**Guide for the moving stem of a vacuum interrupter**

- A 12 kV breaker has three interrupters, and we build 300 breakers a year: 900 guides.
- The guide keeps a copper stem of Ø21.94 in line while it slides 9 mm. The contact face on its end lies 95 mm below the outer face of the upper cap, which is the datum.
- The cap is 1 mm sheet with a Ø26 hole, and is flat out to Ø45.
- Below the cap, the stem runs inside a bellows of 28 mm inner diameter. That space is free for 43 mm when the contacts are open.
- Above the cap, the stem's spanner flats start at 13 mm with the contacts closed, and must stay within reach.
- The contact force runs along the stem, so the guide only locates it.
- It works in dry SF6 for 30 years without grease. The interrupter arrives already brazed in a vacuum furnace.

The stem has to slide dry on its guide for 30 years, so I turn the guide from cast PA6, which runs on copper without grease. PA6 would melt in the brazing furnace, so the guide is bonded to the cap afterwards.

A Ø40 flange, 4 mm thick, lies on the flat of the cap and gives the adhesive its area. It ends 9 mm below the spanner flats. The Ø25.9 spigot centres itself in the Ø26 hole and reaches 24 mm down, with about 1 mm to the bellows all round.

Flange and spigot together give a bore 28 mm long. At Ø22.2 it leaves the stem 0.26 mm of play. The contact face lies 71 mm below the spigot's end, so it can wander 0.13 + 71 × 0.26 / 28 = 0.79 mm sideways; the shield round the contacts is 5 mm away. A guide as short as the flange alone would let it tilt seven times as much.

PA6 needs that much play. Turned in ordinary air, the guide holds about 2% of water. The dry gas draws it out, and the bore shrinks by about 0.5%, or 0.11 mm. A bore of Ø22, with 0.06 mm of play, would then grip the stem by 0.05 mm, and the breaker might fail to open. Ø22.2 leaves 0.26 − 0.11 = 0.15 mm of play once the guide is dry, of which 25 K of cold takes another 0.04 mm. When dry, the guide lets the contact face wander 0.46 mm.

The spigot's lower edge is chamfered 0.8 mm to find the hole.

The part in build123d (millimetres):

```python
"""Stem guide. Bonded to the upper cap after brazing; z = 0 on the cap."""

import math
from build123d import *

STEM_D = 22
STEM_FOOT_D = 40
CAP_HOLE = 26
STEM_GUIDE_L = 24
ON = (Align.CENTER, Align.CENTER, Align.MIN)
CUT = Mode.SUBTRACT


def rod(d, z0, z1, at=((0, 0),), mode=Mode.ADD):
    with Locations(*[(x, y, z0) for x, y in at]):
        Cylinder(d / 2, z1 - z0, align=ON, mode=mode)


def rims(builder, *heights):
    """The largest round edge at each height on the z axis."""
    rounds = builder.edges().filter_by(GeomType.CIRCLE)
    return [max((edge for edge in rounds if math.dist(tuple(edge.arc_center), (0, 0, z)) < 1e-3), key=lambda edge: edge.radius) for z in heights]


with BuildPart() as guide:
    rod(STEM_FOOT_D, 0, 4)
    rod(CAP_HOLE - 0.1, -STEM_GUIDE_L, 0)
    chamfer(rims(guide, -STEM_GUIDE_L), 0.8)
    rod(STEM_D + 0.2, -STEM_GUIDE_L, 4, mode=CUT)  # the bore shrinks by 0.11 as the PA6 dries in the gas

result = guide.part
```
